Please design the fixed housing of a robot-joint reducer; 3,000 a year. Distances run forward from the robot's mounting face.

Behind that face is a 124 mm register bore, 8 mm deep, sealed by a 120 × 2 O-ring. Sixteen M4 screws on a 137.5 mm circle, with 7 mm heads, hold the housing from the front.

Forty loose pins, 17.8 mm long and 3.999 mm across in their middle grade, sit half sunk on a 104 mm circle, in a zone from 9 to 27 mm. They must be able to turn. A bearing outer ring, 116 × 9.5, presses against each end of that zone. A 123 × 5 lip seal ends flush with the front at 43.5 mm. Grease from between the seal and front bearing must leave through an M5 plug with an 8 mm head.

The pins pass 833 N m at worst, and the bearings a tilting moment of 882 N m. Keep within 160 mm diameter. Our grinders do only rounds and flats.

The pin grooves set the process. They cannot be ground here, so one broach sizes all forty in a stroke. That needs a band open at both ends, and the 116 mm bearing seats are wider than the groove bottoms at 108 mm. Ductile iron casts to a near ring, broaches well and takes the 833 N m.

The seats are 115.98 mm for a 0.02 mm grip and are ground true to the grooves; a relief 1.5 mm wide lets the wheel run out. The body is 130 mm across, which leaves 7 mm of wall round the bearings and 0.25 mm to the screw heads. The flange is 145 × 13 mm, just wide enough for those heads.

The spigot is 6 mm long. Its 121 mm groove squeezes the O-ring's 2 mm cord into 1.5 mm. A 6 mm drilling runs past the edge of the front bearing to the drain thread, which has a 9 mm spot face.

The model, in CadQuery:

```python
"""Case. z runs backward, from the reducer's output face; the robot's mounting face is at z = 55."""

import math

import cadquery as cq

FLANGE_D = 145
BODY_D = 130
CASE_FRONT_Z, FLANGE_FRONT_Z, FLANGE_BACK_Z = 11.5, 42, 55
FLANGE_HOLES, FLANGE_HOLE_D, FLANGE_PCD = 16, 4.5, 137.5  # ISO 273 clearance for M4; an ISO 4762 head clears the body
SPIGOT_D, CASE_BACK_Z = 124, 61  # h8 register in the robot's casting
O_GROOVE_D, O_GROOVE_W, O_GROOVE_Z = 121, 2.7, 56.5  # ISO 3601-2 static groove
EDGE, LEAD = 0.3, 0.5  # broken edge, lead-in
RELIEF_W, RELIEF_DEPTH = 1.5, 0.3  # wheel run-out at a ground shoulder
PINS = 40
PIN_D = 4
PIN_PCD = 104
BAND_Z, BAND_W = 28, 18  # the grooved band of the case
BAND_BACK_Z = BAND_Z + BAND_W
MAIN_OD = 116
MAIN_GRIP = 0.02  # both seats N6
SEAL_OD = 123
SEAL_W = 5
SEAL_ROOM, SEAL_LEAD, SEAL_LEAD_ANGLE = 0.4, 1, 20  # DIN 3760 housing: depth over the seal's width, lead-in
DRAIN_M, DRAIN_Z, DRAIN_SEAT_D, DRAIN_SEAT_R = 5, 21, 9, BODY_D / 2 - 0.5  # drain and vent, under the body
DRAIN_WAY_D, DRAIN_WAY_R = 6, 57  # leads to it from the room between seal and front bearing


def chamfered(corners):
    """The (diameter, z) points of a section, with each chamfer cut."""
    points = []
    for k, (d, z, *size) in enumerate(corners):
        if not size:
            points.append((d, z))
            continue
        for other_d, other_z, *_ in (corners[k - 1], corners[(k + 1) % len(corners)]):
            share = size[0] / math.hypot((other_d - d) / 2, other_z - z)
            points.append((d + (other_d - d) * share, z + (other_z - z) * share))
    return points


SEAL_BACK_Z = CASE_FRONT_Z + SEAL_W + SEAL_ROOM
SEAL_MOUTH_D = SEAL_OD + 2 * SEAL_LEAD * math.tan(math.radians(SEAL_LEAD_ANGLE))
CASE_SEAT_D, CASE_RELIEF_D = MAIN_OD - MAIN_GRIP, MAIN_OD + 2 * RELIEF_DEPTH
CASE_SECTION = [
    # body and flange
    (SEAL_MOUTH_D, CASE_FRONT_Z), (BODY_D, CASE_FRONT_Z, EDGE), (BODY_D, FLANGE_FRONT_Z),
    (FLANGE_D, FLANGE_FRONT_Z, EDGE), (FLANGE_D, FLANGE_BACK_Z, EDGE),
    # spigot with its O-ring groove
    (SPIGOT_D, FLANGE_BACK_Z), (SPIGOT_D, O_GROOVE_Z), (O_GROOVE_D, O_GROOVE_Z), (O_GROOVE_D, O_GROOVE_Z + O_GROOVE_W),
    (SPIGOT_D, O_GROOVE_Z + O_GROOVE_W), (SPIGOT_D, CASE_BACK_Z, LEAD),
    # rear seat, band, front seat and the seal's bore
    (CASE_SEAT_D, CASE_BACK_Z, LEAD), (CASE_SEAT_D, BAND_BACK_Z + RELIEF_W), (CASE_RELIEF_D, BAND_BACK_Z + RELIEF_W),
    (CASE_RELIEF_D, BAND_BACK_Z), (PIN_PCD, BAND_BACK_Z, LEAD), (PIN_PCD, BAND_Z), (CASE_RELIEF_D, BAND_Z),
    (CASE_RELIEF_D, BAND_Z - RELIEF_W), (CASE_SEAT_D, BAND_Z - RELIEF_W), (CASE_SEAT_D, SEAL_BACK_Z, LEAD), (SEAL_OD, SEAL_BACK_Z),
    (SEAL_OD, CASE_FRONT_Z + SEAL_LEAD)]

case = (
    cq.Workplane("XZ")
    .polyline([(d / 2, z) for d, z in chamfered(CASE_SECTION)])
    .close()
    .revolve(360, (0, 0, 0), (0, 1, 0))
)

# pin grooves, all sized by one ground broach
case = case.cut(
    cq.Workplane("XY", origin=(0, 0, BAND_Z))
    .polarArray(PIN_PCD / 2, 0, 360, PINS)
    .circle(PIN_D / 2)
    .extrude(BAND_W)
)

case = case.cut(
    cq.Workplane("XY", origin=(0, 0, FLANGE_FRONT_Z))
    .polarArray(FLANGE_PCD / 2, 180 / FLANGE_HOLES, 360, FLANGE_HOLES)
    .circle(FLANGE_HOLE_D / 2)
    .extrude(FLANGE_BACK_Z - FLANGE_FRONT_Z)
)

# drain: its way past the front bearing, thread and spot face
case = case.cut(
    cq.Workplane("XY", origin=(0, -DRAIN_WAY_R, SEAL_BACK_Z))
    .circle(DRAIN_WAY_D / 2)
    .extrude(DRAIN_Z - SEAL_BACK_Z)
)
for d, r in ((DRAIN_M, DRAIN_WAY_R), (DRAIN_SEAT_D, DRAIN_SEAT_R)):
    case = case.cut(
        cq.Workplane("XZ", origin=(0, -r, DRAIN_Z))
        .circle(d / 2)
        .extrude(BODY_D / 2 + 1 - r)
    )

result = case
```
